The arm of a fishing winch carries a pulley for the cable. Its inner end slides 89 mm into a nylon socket with a 22.5 mm bore, up to a stop; that end is the datum. The outer end is at 432 mm, where a moulded end piece plugs in, made to suit your bore. A 4.2 mm tapping screw, threaded in the socket's nylon, enters one side horizontally at 52 mm and must pin the arm without threading into it. A second one, 22 mm from the outer end and turned 45 degrees from the first, passes through the wall into the end piece. The worst load is a snagged cable, which bends the arm with 69 N·m where it leaves the socket. It must not take a set. Salt spray, knocks and wet hands all season; 12,000 a year.

A straight arm with one bending load wants a stock tube. The socket suits 7/8 in (22.225 mm), and 316 stainless needs no coating that knocks could chip.

The wall follows from the snag. At 1.6 mm the section modulus is 499 mm³, so 69 N·m gives 138 MPa against a yield of about 205 MPa. A 1 mm wall would have 339 mm³ and reach 204 MPa, with nothing in hand.

The tube is sawn to 432 mm, drilled in a jig and passivated. The inner hole is 4.5 mm, clear of the screw's thread, and goes through one wall only. It is in the side, where up-and-down bending stresses the tube least, and it lies inside the socket. The outer hole is 4.4 mm, where little bending is left.

The part in OpenSCAD (millimetres):

```openscad
// Boom.

$fn = 96;

SOCKET_END = 144;
BOOM_SCREW_AT = 196;
BOOM_D = 22.225;
BOOM_WALL = 1.6;
HEAD_AT = 587;
HEAD_FACES = [-11, 13];
PLUG_SCREW_AT = 22;
PLUG_SCREW_TURN = 45;
BOOM_L = HEAD_AT + HEAD_FACES[0] - SOCKET_END;
eps = 0.01;

// Place, direction and size of the holes for the socket's and the boom end's screws.
boom_holes = [
    [BOOM_SCREW_AT - SOCKET_END, 0, 4.5],
    [BOOM_L - PLUG_SCREW_AT, -PLUG_SCREW_TURN, 4.4]
];

module boom() {
    difference() {
        cylinder(d = BOOM_D, h = BOOM_L);
        translate([0, 0, -eps])
            cylinder(d = BOOM_D - 2 * BOOM_WALL, h = BOOM_L + 2 * eps);
        for (hole = boom_holes)
            translate([0, 0, hole[0]])
                rotate([0, 90, hole[1]])
                    cylinder(d = hole[2], h = BOOM_D);
    }
}

boom();
```
